The control units of a driverless truck should be mounted together on the bench and go into the housing as one. Design what they sit on. Positions are (across, up) in mm from the lower left bulkhead thread.
- Bulkhead: M6 threads at (0, 0), (696, 0), (0, 72) and (696, 72). Room from -30 to 726 across and -100 to 115 up, except where cables come through the bulkhead, in bushes 24 mm across at (28, 102) and (58, -73).
- Computer: centre (588, 22), four M4 screws 176 x 70 apart.
- Network switch, safety controller and converter: centres 436, 112 and 36 across, 22 up, each with two M4 screws 112 apart vertically.
- Circuit board: centre (240, 22), on six M3 standoffs, 70 mm apart across and 90 up. Their studs are 6 mm long.
- Two bundles of post cables need tying at (336, 57) and (370, 57).
- The units weigh about 3 kg in all; the truck jolts over floor joints.
- 300 a year, indoors.

All the units line up at one height, so a single flat strip carries them: 720 x 130 mm, laser-cut from 4 mm S235. The height comes from the units' screws, which stand 112 mm apart and keep 9 mm to each edge.

The units' holes are tapped, M4 and M3, so everything is fitted from the front and no nuts are lost behind. Four millimetres give an M4 screw a full diameter of thread, and are ample for 3 kg.

The standoffs' 6 mm studs come out 2 mm at the back, so the plate stands off the bulkhead on 10 mm spacers at its four 6.6 mm holes. That gap also lets a cable tie pass behind, through a pair of 7 mm holes at each bundle. The plate is zinc-plated, which leaves its small threads usable where a thick paint would fill them.

The part in CadQuery (millimetres):

```python
"""Control plate.

x runs across from the truck's middle and y up from the floor, so the lower left bulkhead thread,
the brief's (0, 0), lies at (-348, 1148). The plate's back lies on z = 0.
"""

import cadquery as cq

CLEAR = {3: 3.4, 4: 4.5, 5: 5.5, 6: 6.6, 8: 9, 10: 11, 12: 13.5}
TIE_BAR = 10
TIE_HOLE = 7
POST_TIES = [(-12, 1205), (22, 1205)]
CONTROL_Z = 1170
CONTROL_PLATE = (720, 130)
CONTROL_T = 4
CONTROL_SCREWS = [(u, CONTROL_Z + v) for u in (-348, 348) for v in (-22, 50)]
COMPUTER_U, COMPUTER_HOLES = 240, (176, 70)
ETHERNET_U, ETHERNET_HOLES = 88, (0, 112)
BOARD_U = -108
BOARD_SCREWS = [(x, y) for x in (-70, 0, 70) for y in (-45, 45)]
SAFETY_U, SAFETY_HOLES = -236, (0, 112)
CONVERTER_U, CONVERTER_HOLES = -312, (0, 112)
BOTH = (-1, 1)


def grid(dx, dy, about=(0, 0)):
    """The corners of a rectangle, or the ends of a line."""
    return sorted({(about[0] + i * dx / 2, about[1] + j * dy / 2) for i in BOTH for j in BOTH})


UNIT_SCREWS = [*grid(*COMPUTER_HOLES, (COMPUTER_U, CONTROL_Z)), *grid(*ETHERNET_HOLES, (ETHERNET_U, CONTROL_Z)),
               *grid(*SAFETY_HOLES, (SAFETY_U, CONTROL_Z)), *grid(*CONVERTER_HOLES, (CONVERTER_U, CONTROL_Z))]

plate = (
    cq.Workplane("XY", origin=(0, CONTROL_Z, 0))
    .box(*CONTROL_PLATE, CONTROL_T, centered=(True, True, False))
    .edges("|Z").fillet(6)
    .faces(">Z").workplane(origin=(0, 0, 0))
    .pushPoints(CONTROL_SCREWS).hole(CLEAR[6])
    .pushPoints(UNIT_SCREWS).hole(4)
    .pushPoints([(BOARD_U + x, CONTROL_Z + y) for x, y in BOARD_SCREWS]).hole(3)
    .pushPoints([point for at in POST_TIES for point in grid(TIE_HOLE + TIE_BAR, 0, at)]).hole(TIE_HOLE)
)

result = plate
```
